An alarm clock's hammer swings between two bells. Its head is made of two of these parts, one on each side of a flat springy stem, so 400,000 a year are needed. Measure from the stem's middle plane.

- The stem is 0.3 mm thick and ends in an eye 4.7 mm across with a 2.1 hole.
- A steel pin, 2 mm across and 8 long, passes centrally through the eye and must hold both parts.
- With the hammer centred, each bell's rim is 10.2 mm away.
- The drive carries the head 2.6 mm toward a bell and tilts it 5.3 degrees. The head must then stop short of the rim by no more than 0.3, and its own momentum does the rest.
- It strikes some tens of times a second, in full view.

Momentum does the striking, so I want a dense metal that also heads well: brass C260, cold headed, drilled and reamed, then chromed with the bore masked.

The length follows from the gap. A half of 7.35 mm puts its end 7.5 from the stem's middle. Then 10.2 - 2.6 - 7.5 leaves 0.1, and the tilt opens that to about 0.2. The diameter of 5 mm just covers the eye, and gives about 1 g a half.

The bore is 1.98 mm for a press fit on the pin. The pin goes 3.85 into each half, and the bore is 4.5 deep so that it can't bottom before the halves close on the stem. That leaves 2.85 mm of solid brass behind the striking face, and 2.45 behind its dimple. The outer edge has a 1 mm chamfer, and a shallow dimple marks the end.

The part in OpenSCAD (millimetres):

```openscad
/*
Hammer head. One of the two halves that are pinned together through the stem's eye.

Z = 0 is the face that lies on the stem, 0.15 from the stem's middle plane, and Z runs out to the striking face.
*/

$fn = 96;

HEAD_D = 5;
HEAD_L = 15;
HEAD_DIMPLE = [1.6, 0.4];
STEM_T = 0.3;
HEAD_PIN = [2, 8];
HEAD_BORE = 4.5;

HEAD_HALF = (HEAD_L - STEM_T) / 2;
HEAD_PROFILE = [[0, 0], [HEAD_D / 2, 0], [HEAD_D / 2, HEAD_HALF - 1], [HEAD_D / 2 - 1, HEAD_HALF],
                [HEAD_DIMPLE[0] / 2, HEAD_HALF], [0.3, HEAD_HALF - HEAD_DIMPLE[1]], [0, HEAD_HALF - HEAD_DIMPLE[1]]];

eps = 0.01;

module head() {
    difference() {
        rotate_extrude()
            polygon(HEAD_PROFILE);
        translate([0, 0, -eps])
            cylinder(d = HEAD_PIN[0] - 0.02, h = HEAD_BORE + eps);
    }
}

head();
```
